- Closes the top of a valve actuator, holds down its closing spring and brings in the control air. It should be light.
- Datum: the cylinder's top face, with depths measured down.
- Cylinder: 28 mm outside, M25 × 0.75 female thread 5 mm deep.
- Spring: 18 mm outside, 13.2 mm inside, upper end at 0.5 mm depth, pushing up with at most 236 N.
- Piston: its face comes up to 16.1 mm depth. A hollow 7.9 mm tail rises from it to 8.5 mm depth, with a greased O-ring (1.5 mm cord on a 5.4 mm floor, squeezed 0.2 mm) in a 2 mm groove centred at 10.5 mm. All of it drops 0.5 mm.
- Air fitting: an 8.09 mm barbed cartridge, pressed in from above, reaching 10 mm below its rim.
- Air: up to 6.2 bar, into the tail only.
- Identical actuators stand at 29 mm centres.
- Yearly need: 3,000.

One straight 8 mm bore does two jobs: the air cartridge grips its upper part and the piston tail's O-ring slides in its lower part. With a 2.3 mm flange, the cartridge ends 0.8 mm above the raised tail.

The bore continues down a boss to 14 mm depth. That covers the ring groove, whose lower edge drops to 12 mm, and stays 2.1 mm off the piston. At 11.8 mm outside, the boss also centres the spring with 0.7 mm clearance all round.

The spring sits in a 22 mm pocket inside the thread. If it bore on the thread's end instead, the actuator would grow 3.9 mm taller. The thinnest ring left, at the thread relief, is 23.8 mm over 22 mm, or 65 mm². Spring and air together pull 236 + 31 = 267 N, about 4 MPa.

A spanner cannot get round the cap in the 1 mm gap between actuators, so two 3.5 mm blind holes take a pin spanner. It is turned from 6061-T6 and hard-anodised for the sliding ring, with the thread masked.

The model, in FreeCAD:

```python
"""Cylinder cap."""

import FreeCAD as App
import Part
from FreeCAD import Vector

DOWN = Vector(0, 0, -1)
EDGE = 0.3
CYLINDER_D = 28
CAP_H, CAP_R, PIN_R, PIN_D, PIN_DEPTH = 2.3, 2, 9.25, 3.5, 1.8
ROD_D = 8
BOSS_D = 11.8
CAP_BOSS_L = 14
CAP_POCKET_D = 22
CAP_CEILING = -0.5
FINE_RELIEF = 1.5
SPIGOT_L = 4.4
CAP_THREAD_D, CAP_THREAD_PITCH = 25, 0.75
CAP_HOLES = [Vector(x, 0, CAP_H) for x in (-PIN_R, PIN_R)]  # for a pin spanner


def circles(piece, d, z):
    """The round edges at this diameter and height."""
    return [e for e in piece.Edges if isinstance(e.Curve, Part.Circle)
            and abs(e.Curve.Radius - d / 2) < 1e-4 and abs(e.Curve.Center.z - z) < 1e-4]


def relief(d, pitch):
    return d - 1.6 * pitch  # DIN 76


relief_d = relief(CAP_THREAD_D, CAP_THREAD_PITCH)

# Half section: radius and height
outline = [
    # boss
    (ROD_D / 2 + EDGE, -CAP_BOSS_L),
    (BOSS_D / 2 - EDGE, -CAP_BOSS_L),
    (BOSS_D / 2, -CAP_BOSS_L + EDGE),
    (BOSS_D / 2, CAP_CEILING),
    # pocket
    (CAP_POCKET_D / 2, CAP_CEILING),
    (CAP_POCKET_D / 2, -SPIGOT_L),
    # threaded spigot and its relief
    (CAP_THREAD_D / 2 - EDGE, -SPIGOT_L),
    (CAP_THREAD_D / 2, -SPIGOT_L + EDGE),
    (CAP_THREAD_D / 2, -FINE_RELIEF),
    (relief_d / 2, -FINE_RELIEF),
    (relief_d / 2, 0),
    # cap
    (CYLINDER_D / 2, 0),
    (CYLINDER_D / 2, CAP_H),
    # rod bore
    (ROD_D / 2, CAP_H),
    (ROD_D / 2, -CAP_BOSS_L + EDGE),
]
points = [Vector(r, 0, z) for r, z in outline]
half = Part.Face(Part.makePolygon(points + points[:1]))
cap = half.revolve(Vector(0, 0, 0), Vector(0, 0, 1), 360)
cap = cap.makeFillet(CAP_R, circles(cap, CYLINDER_D, CAP_H))

for at in CAP_HOLES:
    cap = cap.cut(Part.makeCylinder(PIN_D / 2, PIN_DEPTH, at, DOWN))

result = cap
Part.show(result)
```
